- Side wall of a drawer box in a bathroom cabinet; the same part should serve left and right.
- Datum: the box's lower edge and front end. The box is 310 mm long and 140 mm high.
- The box's front board (15 mm thick) and back board (18 mm) butt against this wall's inner face, flush with its ends.
- A base 9 mm thick has its underside 12 mm up and must be held along its edge. It rests on runners, which carry the 150 N of contents.
- The cabinet's side panel is 21 mm outside the inner face and carries a 2 mm runner plate. The drawer must slide past both freely.
- A separate decorative front hides the front end. The rear end is out of sight.
- Damp air and wet bottles.
- Four per cabinet, 12,000 a year.

With the contents' weight on the runners, this wall only locates the base and keeps things in. Moisture-resistant MDF 15 mm thick does that and leaves 6 mm to the cabinet's side and 4 mm to the runner plate.

The base sits in a groove 6 mm deep and 9.8 mm high. The extra 0.8 mm leaves room for lacquer on both parts. The groove runs out at both ends, which is quicker to cut than a stopped one, and neither end is seen.

Two 6 mm dowel holes stand 7.5 mm from each end, 48.5 and 112.5 mm up, well clear of the groove. They are 12 mm deep and leave 3 mm of board, so they need a flat-ended drill on the router.

Everything is symmetrical about mid-length. Turned end for end, the board fits the other side, so one program and one stack cover all 12,000.

The model, in OpenSCAD:

```openscad
// Box side. x = 0 is mid-length, so the ends are at x = -155 and 155; z = 0 is the lower edge.

$fn = 96;

BOARD = 15;
DOWEL_D = 6;
DOWEL_IN_FACE = 11;
FACE_DEPTH = DOWEL_IN_FACE + 1;
RUNNER_L = 320;
BOX_L = RUNNER_L - 10;
BOX_H = 140;
BASE_T = 9;
BASE_Z = 12;
GROOVE_DEPTH = 6;
GROOVE_PLAY = 0.8;  // the play leaves room for lacquer on base and groove
WALL_Z = BASE_Z + BASE_T;
BOX_DOWELS = [for (s = [-32, 32]) (WALL_Z + BOX_H) / 2 + s];
eps = 0.01;

// A grooved board of a box; its inner face is y = 0 and looks toward -y.
module box_board(length, thickness = BOARD) {
    difference() {
        translate([-length / 2, 0, 0])
            cube([length, thickness, BOX_H]);
        translate([-length / 2 - eps, -eps, BASE_Z - GROOVE_PLAY])
            cube([length + 2 * eps, GROOVE_DEPTH + eps, BASE_T + GROOVE_PLAY]);
    }
}

module side() {
    difference() {
        box_board(BOX_L);
        for (way = [-1, 1], z = BOX_DOWELS)
            translate([way * (BOX_L - BOARD) / 2, -eps, z])
                rotate([-90, 0, 0])
                    cylinder(d = DOWEL_D, h = FACE_DEPTH + eps);
    }
}

side();
```
